An exoskeleton's waist belt closes with a padded flap that runs from the wearer's left side across the belly. This outer layer helps the flap to carry the belt's pull.

Lengths count from the flap's tip.

- Flap: 104 mm high, 5 mm thick, with a half-round tip. It is straight for 179 mm, turns a quarter round at 73 mm outside radius, and ends 10 mm further on.
- A tape 9 mm wide already covers the rim of the tip and of the straight part.
- Load: about 310 N along the belt. The trunk pushes on the shell behind it with 70 N m, and the belt's pull acts 112 mm above that shell's lower edge, shared by two sides.
- The flap must still bend round the waist.
- Five a year.

Padding stretches, so the flap needs a layer that doesn't. A single 1.5 mm layer of firm fabric adds that and still bends round the waist.

It runs from the side of the belt to 14 mm short of the flap's tip, because a much shorter piece would leave the pull to the padding at its end. Laid flat it is about 290 mm long.

The height follows from the tape. Inside the rim 86 mm is free; at 76 mm the panel leaves 5 mm all round, so its stitches miss the tape. The tip is a 38 mm radius, concentric with the flap's own. Spread over 76 mm, 310 N are about 4 N for each millimetre of width, even if the padding took none.

It is laser cut flat and sewn on, and needs no forming.

The model, in build123d:

```python
"""Flap panel, drawn bent as it is worn.

The origin is the middle of the belt, at half the flap's height; x points to the wearer's left, and the flap's tip is at x = -104.
"""

from build123d import *

WEBBING_T = 1.5
BELT_W = 286
BELT_D = 166
BELT_R = 68
BELT_CORNER = (BELT_W / 2 - BELT_R, BELT_R - BELT_D / 2)
FLAP_T = 5
FLAP_H = 104
FLAP_TIP = -104
PANEL_H = 76


def round_belt(lift, thickness):
    """The plan of a layer that lies lift outside the belt."""
    with BuildSketch() as ring:
        for grow, mode in ((lift + thickness, Mode.ADD), (lift, Mode.SUBTRACT)):
            RectangleRounded(BELT_W + 2 * grow, BELT_D + 2 * grow, BELT_R + grow, mode=mode)
    return ring.sketch


FLAP_END = BELT_CORNER[1] + 10
lift = FLAP_T
thickness = WEBBING_T
height = PANEL_H

with BuildPart() as flap:
    with BuildSketch():
        add(round_belt(lift, thickness))
        Polygon((0, -BELT_D), (BELT_W, -BELT_D), (BELT_W, FLAP_END), (0, FLAP_END), align=None, mode=Mode.INTERSECT)
    extrude(amount=height / 2, both=True)
    with BuildSketch(Plane.XZ.offset(BELT_D / 2 + lift)):
        with Locations((FLAP_TIP + FLAP_H / 2, 0)):
            Circle(height / 2)
            Rectangle(-FLAP_TIP - FLAP_H / 2, height, align=(Align.MIN, Align.CENTER))
    extrude(amount=thickness)

result = flap.part
```
